Datum: the lead's axis where it crosses the wall's inner face; z outward along the wires, y up; mm.
- Seals a three-wire lead where it leaves a servo case, and takes pull and push on it.
- Lead: three wires of 1.3, side by side and touching, joined by 0.5 webs. It is bonded into the grommet.
- Wall: 1.2 thick at the middle. From 2.1 either side of the axis its inner face curves in at R3.3, so it is 1.27 thick at the window's sides and 1.45 at 3.4 from the axis. Its window is 5.6 wide, with its top at y 1.5 and R1.5 corners, and open at the bottom.
- A cover closes the window at y −2.9. Its lip rises to y −1.7 inside the wall.
- A seal cord crosses the opening from z 0 to 0.75, pressed down to y −2.45.
- Outside, there is room up to z 2.2.
- Rain, dust and grease; IP54. Fitted by hand from below.
- One per servo, 5,000 a year.

Nitrile rubber stands the grease and gives enough to seal an opening made by two metal parts. The grommet is compression moulded in a two-plate mould that parts at a flange's face.

Its neck is 0.2 larger than the window at the sides and top, so it is squeezed when it slides in. The foot is stepped: the inner 0.75 presses on the seal cord, the rest on the cover, each by 0.2. The joint is then closed all round.

The hole alone grips the lead only lightly, so the lead is bonded into it. A flange on each side of the wall, 0.6 beyond the window, then takes pull and push. The inner one is 1 thick and stops at y −1.4, 0.3 above the cover's lip. Where the wall thickens, this flange's edges are bent back by up to 0.25, which the rubber allows. The outer one is 0.7 thick, within the room outside, with a chamfered edge. The hole copies the lead's section, webs included, so no channel is left between the wires.

The model, in build123d:

```python
"""Grommet. Slides into its window with the wall between its flanges; its foot bears on the bottom cover and on the case seal.
Origin: on the lead's axis, in the face that bears on the inside of the wall; the wires run along Z."""

from build123d import *

LOWER_SEAM = 7.7
WALL = 1.2
LIP_H = 1.2
REBATE_W = 0.75
REBATE_H = 0.45
LEAD_IN = 0.3
GAP = 0.3
WIRE_D = 1.3
WIRE_WEB = 0.5
LEAD_Z, WINDOW_W, WINDOW_R = 10.6, 5.6, 1.5  # the window is open toward the bottom cover
GROMMET_SQUEEZE, GROMMET_LIP, GROMMET_FLANGE_T, GROMMET_NOSE = 0.2, 0.6, 1, 0.7  # a flange on each side of the wall


def window_outline(grow, foot):
    """The lead's window about the lead's axis, grown all round, from the height foot above the seam."""
    with BuildSketch() as outline:
        with Locations((0, LOWER_SEAM + foot - LEAD_Z)):
            Rectangle(WINDOW_W + 2 * grow, LEAD_Z + WINDOW_R + grow - LOWER_SEAM - foot, align=(Align.CENTER, Align.MIN))
        fillet(outline.vertices().group_by(Axis.Y)[-1], WINDOW_R + grow)
    return outline.sketch


def rim(part, z):
    """The outer edges of the largest face at that height."""
    return part.faces().filter_by(Plane.XY).filter_by_position(Axis.Z, z - 0.01, z + 0.01).sort_by(SortBy.AREA)[-1].outer_wire().edges()


def ribbon_outline():
    """The lead's section: three wires and the webs between them."""
    with BuildSketch() as outline:
        Rectangle(2 * WIRE_D, WIRE_WEB)
        with GridLocations(WIRE_D, 0, 3, 1):
            Circle(WIRE_D / 2)
    return outline.sketch


with BuildPart() as grommet:
    extrude(window_outline(GROMMET_LIP, LIP_H + GAP), -GROMMET_FLANGE_T)
    extrude(window_outline(GROMMET_SQUEEZE, REBATE_H - GROMMET_SQUEEZE), REBATE_W)
    extrude(Plane.XY.offset(REBATE_W) * window_outline(GROMMET_SQUEEZE, -GROMMET_SQUEEZE), WALL - REBATE_W)
    extrude(Plane.XY.offset(WALL) * window_outline(GROMMET_LIP, -GROMMET_SQUEEZE), GROMMET_NOSE)
    chamfer(rim(grommet, WALL + GROMMET_NOSE), LEAD_IN)
    extrude(ribbon_outline(), WALL + GROMMET_NOSE, both=True, mode=Mode.SUBTRACT)

result = grommet.part
```
